We need the lid that closes the open side of a hub-motor wheel and carries one of its two bearings. It turns with the wheel round a standing 17 mm shaft.

Zero is the hub's open face; plus is into the motor. The aluminium hub has a 116 mm bore, a 134 mm outside diameter and six M4 threads on a 125 mm circle. The tyre overhangs that face, with an inside diameter of 134 mm. The bearing, 35 mm outside and 10 wide, lies from −3.5 to 6.5. A lip seal, 30 mm outside and 5 wide, lies from −10 to −5. A magnetic encoder ring with a 44.1 mm bore sits from 2 to 4.5; its reader has a 47 mm opening and starts at 5.4. The wheel's standing carrier begins at −11.5.

The bearing takes up to 200 N across the shaft. Its outer ring turns while the load stands still, so it must not creep. Floors are mopped. 120 a year.

Bearing, seal and hub must share one axis, or the wheel wobbles and the seal leaks. So I turn the lid from 6061 aluminium and cut the locating spigot, the bearing seat and the seal's bore in one chucking.

The spigot enters the 116 mm bore by 2 mm and centres the lid; six screws through 4.5 mm holes only clamp it. The flange is 4 mm thick and 133 mm across, which clears the overhanging tyre by 0.5 mm all round.

A 44 mm boss runs through the middle from −10 to 6.5. It leaves 4.5 mm of wall round the bearing, carries the encoder ring and passes inside the reader with 1.5 mm to spare. The bearing seat is N7, 34.967 to 34.992 mm, which grips most rings but not surely all: a bearing may measure only 34.989 mm, 0.003 mm loose in the widest seat, and 30 °C of motor heat opens the aluminium by 0.012 mm more than the steel ring grows. So the turning ring is also bonded into its seat with retaining compound. Where the bore steps down to 30 mm for the seal, the step is the bearing's stop. The boss stays 1.5 mm clear of the carrier.

The model, in build123d:

```python
"""Hub cover. z runs into the motor from the flange's outer face; the hub's open face, the brief's zero, lies at z = 4."""

import math
from build123d import *

CLEAR = {3: 3.4, 4: 4.5, 5: 5.5, 6: 6.6}  # clearance holes, ISO 273
TIGHT = 0.02  # interference of a press fit
HUB_BORE = 116
HUB_FLOOR = 35
COVER_D, COVER_T, COVER_SPIGOT, COVER_START, BOSS_D = 133, 4, 6, -6, 44
COVER_PCD, COVER_SCREWS = 125, 6
BEARING_D = 35
BEARING_W = 10
BEARING_Z = (0.5, HUB_FLOOR)
SEAL_D = 30


class Via(tuple):
    """A point that an arc passes through, between two corners of an outline."""


def outline(points, plane=Plane.XY):
    """A closed sketch through corners, with an arc wherever a Via stands between two."""
    ring = [*points, points[0]]
    with BuildSketch(plane) as sketch:
        with BuildLine():
            for k, (a, b) in enumerate(zip(ring, ring[1:])):
                if isinstance(b, Via):
                    ThreePointArc(a, tuple(b), ring[k + 2])
                elif not isinstance(a, Via):
                    Line(a, b)
        make_face()
    return sketch.sketch


def turned(point, angle):
    c, s = math.cos(math.radians(angle)), math.sin(math.radians(angle))
    return type(point)((point[0] * c - point[1] * s, point[0] * s + point[1] * c))


def turned_part(profile):
    """A solid of revolution about z from (radius, z) corners."""
    with BuildPart() as part:
        revolve(outline(profile, Plane.XZ), Axis.Z)
    return part.part


def on_each(points, turns):
    return [turned(p, a) for a in turns for p in points]


def chamfered(corners, size=0.5):
    """A profile with each corner that is marked by a third number broken."""
    points = []
    for k, corner in enumerate(corners):
        here = Vector(corner[:2])
        ways = [(Vector(corners[k + step][:2]) - here).normalized() * size for step in (-1, 1)] if len(corner) > 2 else [Vector()]
        points += [((here + way).X, (here + way).Y) for way in ways]
    return points


LEAD_IN = 1
HOUSING_R = (BEARING_D - TIGHT) / 2
COLLAR_Z = BEARING_Z[0] + BEARING_W
SPIGOT_R = HUB_BORE / 2 - 0.03
COVER_OUTSIDE = chamfered([(SEAL_D / 2, COVER_START), (BOSS_D / 2, COVER_START, LEAD_IN), (BOSS_D / 2, 0), (COVER_D / 2, 0, LEAD_IN), (COVER_D / 2, COVER_T), (SPIGOT_R, COVER_T), (SPIGOT_R, COVER_SPIGOT, LEAD_IN), (BOSS_D / 2, COVER_SPIGOT), (BOSS_D / 2, COLLAR_Z, LEAD_IN), (HOUSING_R, COLLAR_Z)])[1:-1]
COVER_INSIDE = chamfered([(BOSS_D / 2, COLLAR_Z), (HOUSING_R, COLLAR_Z, LEAD_IN), (HOUSING_R, BEARING_Z[0]), (SEAL_D / 2, BEARING_Z[0]), (SEAL_D / 2, COVER_START, LEAD_IN), (BOSS_D / 2, COVER_START)])[1:-1]
COVER_HOLES = on_each([(COVER_PCD / 2, 0)], range(30, 360, 360 // COVER_SCREWS))

with BuildPart() as part:
    add(turned_part(COVER_OUTSIDE + COVER_INSIDE))
    with Locations(*COVER_HOLES):
        Cylinder(CLEAR[4] / 2, 20, mode=Mode.SUBTRACT)

result = part.part
```
